Two small planetary reducers in a robot's forearm need a carrier that stands on the flat front of another mount. Take that front and its centre as datum, z forward and y up. It has M6 threads at (±24, ±33) and 5 mm dowels, which stand out 5 mm, at (−11, 33) and (11, −33); the second is a diamond dowel. The reducers' axes are at x = ±36 and their front faces at z = 60. Each has a 35 mm pilot 4 mm long, four M4 threads on a 44 mm circle, a body 50 mm across, and 55 mm of length behind the face. A set screw 51 mm behind each face must be reached from above. A third shaft, 20 mm across, runs forward along the centre. A sheet guard is screwed on underneath at y = −40, with M5 screws at x = ±44, z = 24 and 52. Each reducer reacts up to 21 Nm. Yearly need: 200.

The reducers must line up with shafts behind them, so pilots and dowel holes should be bored in one set-up. A channel milled from a 6061 block allows that: an 8 mm web in front and two 13 mm legs reaching back to the datum face.

The legs stand 54 mm apart, which leaves 2 mm above and below each 50 mm body. Inside, the channel is 60 mm deep, 5 mm more than the reducers need. At 124 mm wide it just covers both bodies.

The web has two 35 mm pilot bores and, between them, a 22 mm hole for the third shaft. The M6 screws run the length of the legs, with their heads sunk 7 mm into the web so the front stays flat. Two 7 mm holes in the upper leg lead to the set screws. The lower leg is tapped for the guard.

The model, in CadQuery:

```python
"""Far reducer mount."""

from math import cos, radians, sin
import cadquery as cq


def polar(radius, angle, centre=(0, 0)):
    return centre[0] + radius * cos(radians(angle)), centre[1] + radius * sin(radians(angle))


def four(x, y):
    return [(x, y), (-x, y), (-x, -y), (x, -y)]


CLEAR = {4: 4.5, 6: 6.6}
COUNTERBORE = {6: 11}
SHAFT_PITCH = 36
PLANETARY = (50, 47)
PLANETARY_PILOT = 35
PLANETARY_HUB = (22, 8)
PLANETARY_SCREW = -PLANETARY[1] - PLANETARY_HUB[1] / 2
MOUNT, MOUNT_WEB, MOUNT_GAP = (124, 80, 68), 8, 54  # wide, high, long
DRIVE_TUBE = (20, 2)

passage = DRIVE_TUBE[0] + 2

wide, high, long = MOUNT
seat = long - MOUNT_WEB
planetary_spots = [(-SHAFT_PITCH, 0), (SHAFT_PITCH, 0)]
planetary_bolts = [polar(22, 45 + k * 90, spot) for spot in planetary_spots for k in range(4)]
dowels = [(-11, 33), (11, -33)]
dowel = 5

channel = (
    cq.Workplane("XY")
    .box(wide, high, long, centered=(True, True, False))
    .cut(cq.Workplane("XY").box(wide, MOUNT_GAP, seat, centered=(True, True, False)))
)

# the web: planetaries, their screws, the passing drive tube and the mount's own bolts
channel = (
    channel.copyWorkplane(cq.Workplane("XY", origin=(0, 0, long)))
    .pushPoints(planetary_spots)
    .hole(PLANETARY_PILOT)
    .pushPoints(planetary_bolts)
    .hole(CLEAR[4])
    .pushPoints([(0, 0)])
    .hole(passage)
    .pushPoints(four(24, 33))
    .cboreHole(CLEAR[6], COUNTERBORE[6], 7)
)

# blind sliding holes for the dowels
channel = (
    channel.copyWorkplane(cq.Workplane("XY"))
    .pushPoints(dowels)
    .circle((dowel + 0.02) / 2)
    .cutBlind(dowel + 0.5)
    .copyWorkplane(cq.Workplane("XY"))
    .pushPoints(dowels)
    .circle((dowel - 0.2) / 2)
    .cutBlind(dowel + 2)
)

# the way to each planetary's set screw
channel = (
    channel.copyWorkplane(cq.Workplane("XZ"))
    .pushPoints([(x, seat + PLANETARY_SCREW) for x, _ in planetary_spots])
    .circle(7 / 2)
    .cutBlind(-high)
)

# tapped holes for the guard under the far mount
channel = (
    channel.copyWorkplane(cq.Workplane("XZ", origin=(0, -high / 2, 0)))
    .pushPoints([(x, 56 + y) for x in (-44, 44) for y in (-32, -4)])
    .circle(5 / 2)
    .cutBlind(-14)
)

result = channel
```
